At the front of a crawler's camera lift, one piece must join two side rails and lead wires from a plug to a cable socket. The datum is the plug's axis at the rear face.

- Plug, pressed in from behind: 20.05 mm in diameter, 7.5 mm deep, with a 27 mm flange 1.5 mm thick, flat 12.2 mm below the axis. An O-ring round it, 4.5 mm from the rear face, seals it in its seat.
- A 3 mm key pin, 19.5 mm to the left, enters by 5 mm.
- Rails: inner faces 35.2 mm to each side; M4 screws 6 mm forward and 39 up, and 17 forward and 27 up.
- Cable socket, M8 × 1, facing rearward, 37.5 mm up, with an O-ring under its head.
- Above, a rolling camera sweeps a radius of 43 mm about an axis 86 mm up, from 15 to 28 mm forward, and 45 mm beyond. Its rear edge has a 1.2 mm chamfer.
- The wire way must stay dry in sewage.
- The crawler may push the front against an obstacle with 180 N.
- 400 a year.

The rails' spacing makes the block 70.4 mm wide, and at 400 a year I mill it from solid 6061. A block 28 mm deep and 77 mm high hardly notices 180 N, so the wires and the camera shape it.

Plug and socket both face rearward, one above the other. A 7 mm way, bored straight up from the underside 12.5 mm ahead of the rear face, meets both their bores. The open end is tapped M8 × 1 for a sealed screw plug, in a spot face 3 mm deep that hides its head.

The top slopes down by 18 mm towards the front, which leaves about 2 mm to the rolling camera. A square corner would hit it. The plug's seat is 20.00 mm for a press fit of 0.05 mm, and a flatted recess for its flange clocks it to the key pin's hole. Each side has two M4 threads, 7.5 mm deep.

The part in FreeCAD (millimetres):

```python
"""Nose block.

x runs to the crawler's tail, y to its right, z up, all from its middle axle. The brief's datum, the plug's axis at the rear face, is at (-147, 0, 15).
"""

import math
import FreeCAD as App
import Part
from FreeCAD import Vector

X, Y, Z = Vector(1, 0, 0), Vector(0, 1, 0), Vector(0, 0, 1)
SIDES = (-1, 1)  # left, right
PITCH = {2: 0.4, 2.5: 0.45, 3: 0.5, 4: 0.7, 5: 0.8, 8: 1.25}
FINE = 1  # pitch of the fine threads
LEAD_IN = 0.4
SLIP = 0.05
PORT_M = 8
PORT_PLUG_H = 3
PORT_SPOT = 11.5
NOSE = -140
SOCKET_Z = 15
SOCKET_T = 7
FLANGE, FLANGE_T = (27, 12.2, 3.2), 1.5  # diameter, flat and corner radius; the flat clocks the plug to its key hole
KEY_PIN = (3, 12)
SOCKET_PCD = 39
RAIL_Y = 35.2
NOSE_BACK, NOSE_FRONT, NOSE_TOP, NOSE_LOW = NOSE - SOCKET_T, -175, 62, -15
NOSE_SCREWS = [(-153, 54), (-164, 42)]
NOSE_SEAT_D, NOSE_SEAT_LONG, NOSE_WAY_X, NOSE_PORT_Z = 20, 7.5, -159.5, 52.5


def flatted(d, flat, radius, grow=0):
    """A round in y, z with a flat toward -z, by which it is clocked."""
    r, flat, radius = d / 2 + grow, flat + grow, radius + grow
    v = radius - flat
    u = math.sqrt((r - radius) ** 2 - v ** 2)  # centre of the corner's arc
    end = math.atan2(v, u)
    mid = (end - math.pi / 2) / 2
    low, middle, high = [
        [Vector(0, s * a, b) for s in SIDES]
        for a, b in (
            (u, -flat),
            (u + radius * math.cos(mid), v + radius * math.sin(mid)),
            (r * math.cos(end), r * math.sin(end)),
        )
    ]
    edges = [
        Part.LineSegment(low[0], low[1]),
        Part.Arc(low[1], middle[1], high[1]),
        Part.Arc(high[1], Vector(0, 0, r), high[0]),
        Part.Arc(high[0], middle[0], low[0]),
    ]
    return Part.Face(Part.Wire([e.toShape() for e in edges]))


def drill(shape, spots, way, *steps, sink=0):
    """Holes from the spots that way, in steps (diameter, depth); sink is the diameter of a 90 degree countersink."""
    for spot in spots:
        top = 0
        if sink:
            top = (sink - steps[0][0]) / 2
            shape = shape.cut(Part.makeCone(sink / 2, steps[0][0] / 2, top, spot, way))
        for d, depth in steps:
            shape = shape.cut(Part.makeCylinder(d / 2, depth - top, spot + way * top, way))
            top = depth
    return shape


def thread(size, depth):
    """The two steps of a blind tapped hole."""
    pitch = PITCH[size]
    return (size, depth), (round(size - pitch + 0.001, 1 if size > 3 else 2), depth + 1.6 * pitch)


# x, z and corner radius
corners = [
    (NOSE_BACK, NOSE_LOW, 0),
    (NOSE_BACK, NOSE_TOP, 0),
    (NOSE_BACK - 9, NOSE_TOP, 6),
    (NOSE_FRONT, NOSE_TOP - 18, 12),
    (NOSE_FRONT + 5, NOSE_LOW, 6),
]
points = [Vector(x, -RAIL_Y, z) for x, z, radius in corners]
p = Part.Face(Part.makePolygon(points + points[:1])).extrude(Y * (2 * RAIL_Y))
for x, z, radius in corners:
    if radius:
        p = p.makeFillet(radius, [e for e in p.Edges if (e.CenterOfMass - Vector(x, 0, z)).Length < 0.001])

p = drill(p, [Vector(NOSE_BACK, 0, SOCKET_Z)], X * -1, (NOSE_SEAT_D, NOSE_SEAT_LONG + 0.2), (10, NOSE_BACK - NOSE_WAY_X))
flange = flatted(*FLANGE, SLIP / 2).translated(Vector(NOSE_BACK - FLANGE_T, 0, SOCKET_Z))
p = p.cut(flange.extrude(X * FLANGE_T))
p = p.cut(Part.makeCone(NOSE_SEAT_D / 2 + LEAD_IN, NOSE_SEAT_D / 2, LEAD_IN, Vector(NOSE_BACK - FLANGE_T, 0, SOCKET_Z), X * -1))
p = drill(p, [Vector(NOSE_BACK, -SOCKET_PCD / 2, SOCKET_Z)], X * -1, (KEY_PIN[0] + 0.1, KEY_PIN[1] - SOCKET_T + 1), sink=KEY_PIN[0] + 2 * LEAD_IN)
p = drill(p, [Vector(NOSE_BACK, 0, NOSE_PORT_Z)], X * -1, (PORT_M, 7.5), (PORT_M - FINE, NOSE_BACK - NOSE_WAY_X))
p = drill(p, [Vector(NOSE_WAY_X, 0, NOSE_LOW)], Z, (PORT_SPOT, PORT_PLUG_H), (PORT_M, PORT_PLUG_H + 7.5), (PORT_M - FINE, NOSE_PORT_Z - NOSE_LOW))  # wire way
for s in SIDES:
    p = drill(p, [Vector(x, s * RAIL_Y, z) for x, z in NOSE_SCREWS], Y * -s, *thread(4, 7.5))

result = p
Part.show(result)
```
